- The hand grip at the top of a pipe cutter's feed screw. The fitter turns it with both hands to feed, and pulls it sideways to rock the tool.
- Datum: end face of the screw's stem; distances run back along the screw.
- Stem: 15.02 mm across, with a straight knurl, plain for 53 mm before it widens. It enters from one side only.
- A 5 mm spring pin, 26 mm long, crosses the stem 14 mm from its end.
- Loads: 30 N m of torque; 300 N sideways.
- Gloved hands, outdoors, wet.
- It is fitted after the screw is in the frame and stays on for good.
- 3,000 a year.

Two gloved hands need a full, smooth grip, and weight at the end of a long screw is unwelcome. I choose A356 aluminium, gravity die cast, which gives the curved shape without machining.

The bar is 172 mm long. It swells to 28.4 mm across in the middle and near the ends, with a waist of 22.6 mm between, so the hands do not slide off. A core in each end makes a hole 13 mm across and 62 deep, with 2° of taper to release it. This saves metal and keeps the walls more even.

The hub is 26 mm across and leaves 5.5 mm of wall round the 15 mm bore. The bore is 26 mm deep and ends on the bar's axis, so the stem is held well into the grip. The stem is 0.02 mm over size and is pressed in. A 5 mm cross hole, 14 mm from the bore's end, takes the pin, which spans the hub's full width.

The model, in FreeCAD:

```python
"""T-handle."""

import math
import FreeCAD as App
import Part
from FreeCAD import Vector

DRAFT = 2  # degrees; the lip at the hub's mouth tapers by three times as much
SCREW_L = 631
STEM_HOLE = 15
CROSS_PIN_D = 5
CROSS_PIN_AT = 617
TEE_WAIST = [(0, 14.2), (18, 12.7), (42, 11.3), (62, 12.5), (76, 14.2)]
TEE_HALF, TEE_END_R, TEE_HOLE_D, TEE_HUB_D, TEE_HUB_L = 86, 9, 13, 26, 26
TEE_LIP_D, TEE_LIP_L = 19, 2
TEE_HOLE_L, TEE_HOLE_TAPER = 62, 2

X_AXIS = Vector(1, 0, 0)
HUB_AXIS = Vector(0, -1, 0)


def tee_casting():
    """Along x, with its hub toward -y"""
    waist = [Vector(-x, r, 0) for x, r in TEE_WAIST[:0:-1]]
    waist += [Vector(x, r, 0) for x, r in TEE_WAIST]

    # the rounded ends leave the waist parallel to x
    end_x, end_r = TEE_WAIST[-1]
    dx, dr = TEE_HALF - end_x, end_r - TEE_END_R
    arc_r = (dx**2 + dr**2) / (2 * dr)
    half_angle = math.asin(dx / arc_r) / 2
    mid_x = end_x + arc_r * math.sin(half_angle)
    mid_r = end_r - arc_r * (1 - math.cos(half_angle))

    spline = Part.BSplineCurve()
    spline.interpolate(Points=waist, InitialTangent=X_AXIS, FinalTangent=X_AXIS)
    ends = [
        Vector(TEE_HALF, TEE_END_R, 0),
        Vector(TEE_HALF, 0, 0),
        Vector(-TEE_HALF, 0, 0),
        Vector(-TEE_HALF, TEE_END_R, 0),
    ]
    profile = Part.Wire([
        spline.toShape(),
        Part.Arc(waist[-1], Vector(mid_x, mid_r, 0), ends[0]).toShape(),
        *Part.makePolygon(ends).Edges,
        Part.Arc(ends[-1], Vector(-mid_x, mid_r, 0), waist[0]).toShape(),
    ])
    tee = Part.Face(profile).revolve(Vector(0, 0, 0), X_AXIS, 360)

    hub = Part.makeCylinder(
        TEE_HUB_D / 2, TEE_HUB_L - TEE_LIP_L, Vector(0, 0, 0), HUB_AXIS
    )
    tee = tee.fuse(hub)
    # the seam between hub and arms, then the rim of the hub
    seam = [e for e in tee.Edges if -14 < e.CenterOfMass.y < -4]
    tee = tee.makeFillet(1.5, seam)
    rim = min(tee.Edges, key=lambda e: e.CenterOfMass.y)
    tee = tee.makeFillet(1.5, [rim])

    lip = Part.makeCone(
        TEE_LIP_D / 2,
        TEE_LIP_D / 2 - TEE_LIP_L * math.tan(math.radians(3 * DRAFT)),
        TEE_LIP_L,
        Vector(0, -(TEE_HUB_L - TEE_LIP_L), 0),
        HUB_AXIS,
    )
    return tee.fuse(lip)


def tee_hollow():
    """The cored hole in the right-hand arm"""
    hollow = Part.makeCone(
        TEE_HOLE_D / 2,
        TEE_HOLE_D / 2 - TEE_HOLE_L * math.tan(math.radians(TEE_HOLE_TAPER)),
        TEE_HOLE_L,
        Vector(TEE_HALF, 0, 0),
        Vector(-1, 0, 0),
    )
    bottom = min(hollow.Edges, key=lambda e: e.CenterOfMass.x)
    return hollow.makeFillet(3, [bottom])


stem_hole = Part.makeCylinder(STEM_HOLE / 2, TEE_HUB_L, Vector(0, 0, 0), HUB_AXIS)
cross_pin = Part.makeCylinder(
    CROSS_PIN_D / 2, 2 * TEE_HUB_D, Vector(0, CROSS_PIN_AT - SCREW_L, -TEE_HUB_D)
)

hollow = tee_hollow()
result = (
    tee_casting()
    .cut(hollow)
    .cut(hollow.mirror(Vector(0, 0, 0), X_AXIS))
    .cut(stem_hole)
    .cut(cross_pin)
)
Part.show(result)
```
